A delta robot's 4 kW servo amplifier, 70 x 250 x 50 mm and 1.5 kg, hangs through an opening of 80 x 260 in the robot's 6 mm lid, and this part closes that opening, carries the amplifier and passes its heat to the air. From the robot's axis the opening's middle is 135 out; the amplifier takes four M4 screws, 110 and 160 out and 100 to either side, and the lid has holes for M5 screws at 95 and 160 out, 148 to either side. A tower of 60 radius stands on the axis, the lid is free from there to its edge, 218 out, and up to 250 to either side, but for screw heads 10 across at 207 out and 198 to either side, water is sprayed on from above, and 60 are needed a year.

Heat and water set the form: a solid plate with nothing piercing its top. It is milled from 6061-T6, 20 thick, and anodised black so that it radiates better.

The plate is about 156 x 433. That gives some 60,800 mm² over the amplifier's 17,500, so the heat spreads to 3.5 times the area. The temperature at full duty is still to be tested.

All eight screws come from below into blind threads 12 deep. The M5 drill ends about 16 deep, which leaves 4 mm of metal above it. A groove 3 wide and 2 deep runs 5 mm inside the edge for a foam cord that seals on the lid.

Corners are rounded to 45 and the top edge has a 1 mm chamfer. The flat underside takes thermal paste.

The part in CadQuery (millimetres):

```python
"""Amplifier cover. A plain plate; the amplifier hangs under it on thermal paste and sheds its heat through it."""

import cadquery as cq

PITCH = {4: 0.7, 5: 0.8}  # ISO metric
BASE_SIDE = 218
CORD_D, GROOVE_DEPTH = 3, 2  # sponge cord, squeezed by a third in a groove of its own width
CORD_INSET = 5
COVER_T, COVER_R, COVER_EDGE, COVER_Y = 20, 45, 1, -25
COVER_HALF = [(62, 180), (135, 228), (BASE_SIDE, 155)]  # corners of its plan, on each side of COVER_Y
COVER_SCREWS = [(x, y) for x in (95, 160) for y in (-148, 148)]  # from under the lid
AMPLIFIER_X = 135
AMPLIFIER_SCREWS = [(AMPLIFIER_X + x, y) for x in (-25, 25) for y in (-100, 100)]
TAP_DEPTH = 12


def tap_drill(d):
    return round(d - PITCH[d] + 0.001, 1)


def bore(d, depth):
    """The room of a blind tapped hole; it ends in the drill's point."""
    r, core = d / 2, tap_drill(d) / 2
    deep = depth + 3 * PITCH[d]  # how deep the full diameter of the drill goes
    outline = [(0, -1), (r, -1), (r, depth), (core, depth), (core, deep), (0, deep + 0.6 * core)]
    return cq.Workplane("XZ").polyline(outline).close().revolve(360, (0, 0), (0, 1))


def cover_plan():
    """The cover's plan, with sharp corners."""
    corners = [(x, COVER_Y + side * y) for side in (-1, 1) for x, y in COVER_HALF[::-side]]
    return cq.Workplane("XY").polyline(corners).close()


def inset_plan(inset):
    """The rounded plan, drawn in by inset and as high as the groove is deep."""
    return cover_plan().offset2D(-inset).extrude(GROOVE_DEPTH).edges("|Z").fillet(COVER_R - inset)


def groove():
    """The room of the cord, from the underside upward."""
    return inset_plan(CORD_INSET - CORD_D / 2).cut(inset_plan(CORD_INSET + CORD_D / 2))


part = (
    cover_plan()
    .extrude(COVER_T)
    .edges("|Z")
    .fillet(COVER_R)
    .faces(">Z")
    .edges()
    .chamfer(COVER_EDGE)
    .cut(groove())
)
for d, spots in ((5, COVER_SCREWS), (4, AMPLIFIER_SCREWS)):
    for x, y in spots:
        part = part.cut(bore(d, TAP_DEPTH).translate((x, y, 0)))

result = part
```
